People haul the carrier by a tubular steel grab bar on its nose. I need the piece that joins one end of the bar to the nose.

Datum: the point where the tube's axis meets your part's outer face. The tube is 22.2 mm across and leans 50° from the nose wall, toward the carrier's middle. An M6 thread waits in the wall 31.2 mm outward of the datum, at the same height. The wall is flat for 14.5 mm above the datum, 22 mm below it and 48 mm outward.

The bar must come off with ordinary tools. Worst case, one end takes a straight pull of 600 N. Rain and mud; 600 a year.

A flat plate, welded to the tube and held by one screw, is enough. The pull acts 31.2 mm from the screw, so the plate bends with 600 × 31.2 = 18,700 N mm across the screw's hole.

At 4.76 mm thick and 28 mm wide, less the 7.5 mm hole, the section modulus is 77 mm³ and the stress 242 MPa. Mild steel would yield at 235, so the plate is S355.

The 28 mm height fits the flat of the wall and leaves about 3 mm beside the tube for the weld. The length is 60 mm: cut at 50°, the tube covers 29 mm of it. The tube leans away from the screw, so a key gets in.

The 7.5 mm hole forgives some distortion of the welded bar. A 6 mm hole under the tube lets hot air out during welding. The plate is laser cut and tumbled.

The part in CadQuery (millimetres):

```python
"""Bar foot. The origin is the middle of the face that lies on the wall; x points outward along the wall, z away from it. The brief's datum is at x = -11.2, y = 0, z = 4.76."""

import math
import cadquery as cq

def tan(degrees):
    return math.tan(math.radians(degrees))


STOUT = 4.76
LOOSE = {5: 6.5, 6: 7.5}  # where a folded or welded piece meets the welded frame
NOSE_Y = -497
DRAIN_D = 6
BAR_ANGLE = 50
BAR_Y = -542
BAR_KNEE_X = 216
BAR_REACH = NOSE_Y - STOUT - BAR_Y  # from the tube's axis to its feet
BAR_SCREW_X, BAR_FOOT_X, BAR_FOOT = 281, 261, (60, 28)

foot = (
    cq.Workplane("XY")
    .box(*BAR_FOOT, STOUT, centered=(True, True, False))
    .edges("|Z")
    .fillet(4)
    .faces(">Z")
    .workplane(origin=(0, 0, 0))
    .pushPoints([(BAR_SCREW_X - BAR_FOOT_X, 0)])
    .hole(LOOSE[6])
    .faces(">Z")
    .workplane(origin=(0, 0, 0))
    .pushPoints([(BAR_KNEE_X + BAR_REACH / tan(BAR_ANGLE) - BAR_FOOT_X, 0)])
    .hole(DRAIN_D)  # vents the tube for welding
)

result = foot
```
